- One of two parallel levers by which an air cylinder tilts a gripper through 90 degrees.
- Datum: axis of the gripper's frame tube, 70 mm in diameter, to which the lever is fixed. x forward, z up, fingers hanging (mm).
- Tilt axis at (−75, −3): a flanged bush, 25 mm outside, with a 2.5 mm collar on the lever's outer face.
- Cylinder's pin, 16 mm, at (−114.7, −61.9).
- Two 25 mm guide rods pass at (−30, ±50) and must not bind.
- Sideways room: the cylinder's eye reaches 10.5 mm from the mid-plane and its neck 11.5 mm, and fixed hangers start at 30 mm.
- Load: the cylinder pushes with 4.7 kN, shared by two levers.
- 120 a year.

All five holes lie in one plane, so a flat plate does the whole job. The outline is a band laid round the holes: a 47 mm radius round the frame tube, 24 mm round the tilt bush and 18 mm round the cylinder's pin.

It is 15 mm thick. Standing 12 mm from the mid-plane, it clears the cylinder's eye by 1.5 mm and the eye's neck by 0.5 mm, and leaves 0.5 mm between the bush's collar and the hanger.

Half the push on the 71 mm arm makes 167 N·m. Across the bush's hole, 48 mm wide less 25, that is at most 34 MPa, so S235 is plenty.

The plate is laser-cut, and the bush and pin holes are reamed after welding, when both levers can be lined up. The rod holes are 25.5 mm, and the tube's hole is 70.4 mm to slide on before welding.

The model, in build123d:

```python
"""Tilt lever, lying flat: its y is the brief's z, and its thickness runs along z."""

from math import acos, atan2, cos, degrees, hypot, radians, sin
from build123d import *

PIN_PRESS = 0.03  # comes off the hole of a dowel or bush
FIT_UP = 0.4  # play of a tube in the hole that it is welded into
TILT_BUSH = (25, 30, 2.5)
HANGER_R = 24
LEVER_R = 71
LEVER_ANGLE = 146
LEVER_T = 15
EYE_PIN_D = 16
FRAME_FROM_TILT = (75, 3)
FRAME_D = 70
ROD_D = 25
ROD_BACK = 30
ROD_SPACING = 100
ROD_PLAY = 0.5
TILT_AXIS = (-FRAME_FROM_TILT[0], -FRAME_FROM_TILT[1])  # from the frame tube
LEVER_PIN = (TILT_AXIS[0] - LEVER_R * sin(radians(LEVER_ANGLE)), TILT_AXIS[1] + LEVER_R * cos(radians(LEVER_ANGLE)))
RODS = [(-ROD_BACK, ROD_SPACING / 2), (-ROD_BACK, -ROD_SPACING / 2)]


def holes(diameter, points):
    """Round holes in the sketch that is open."""
    with Locations(*points):
        Circle(diameter / 2, mode=Mode.SUBTRACT)


def wrapped(*circles):
    """The outline of a band laid round circles (x, y, radius), which are given anticlockwise."""
    turns = []
    for (x0, y0, r0), (x1, y1, r1) in zip(circles, circles[1:] + circles[:1]):
        turns.append(degrees(atan2(y1 - y0, x1 - x0) - acos((r0 - r1) / hypot(x1 - x0, y1 - y0))))
    with BuildSketch(mode=Mode.PRIVATE) as outline:
        with BuildLine():
            arcs = [CenterArc((x, y), r, turns[k - 1], (turns[k] - turns[k - 1]) % 360) for k, (x, y, r) in enumerate(circles)]
            for arc, following in zip(arcs, arcs[1:] + arcs[:1]):
                Line(arc @ 1, following @ 0)
        make_face()
    return outline.sketch


ROD_PLATE_R = ROD_D / 2 + 12

with BuildPart() as part:
    with BuildSketch():
        add(wrapped((0, 0, FRAME_D / 2 + 12), (*RODS[0], ROD_PLATE_R), (*TILT_AXIS, HANGER_R), (*LEVER_PIN, EYE_PIN_D + 2), (*RODS[1], ROD_PLATE_R)))
        holes(FRAME_D + FIT_UP, [(0, 0)])
        holes(ROD_D + ROD_PLAY, RODS)
        holes(TILT_BUSH[0] - PIN_PRESS, [TILT_AXIS])
        holes(EYE_PIN_D, [LEVER_PIN])
    extrude(amount=LEVER_T)

result = part.part
```
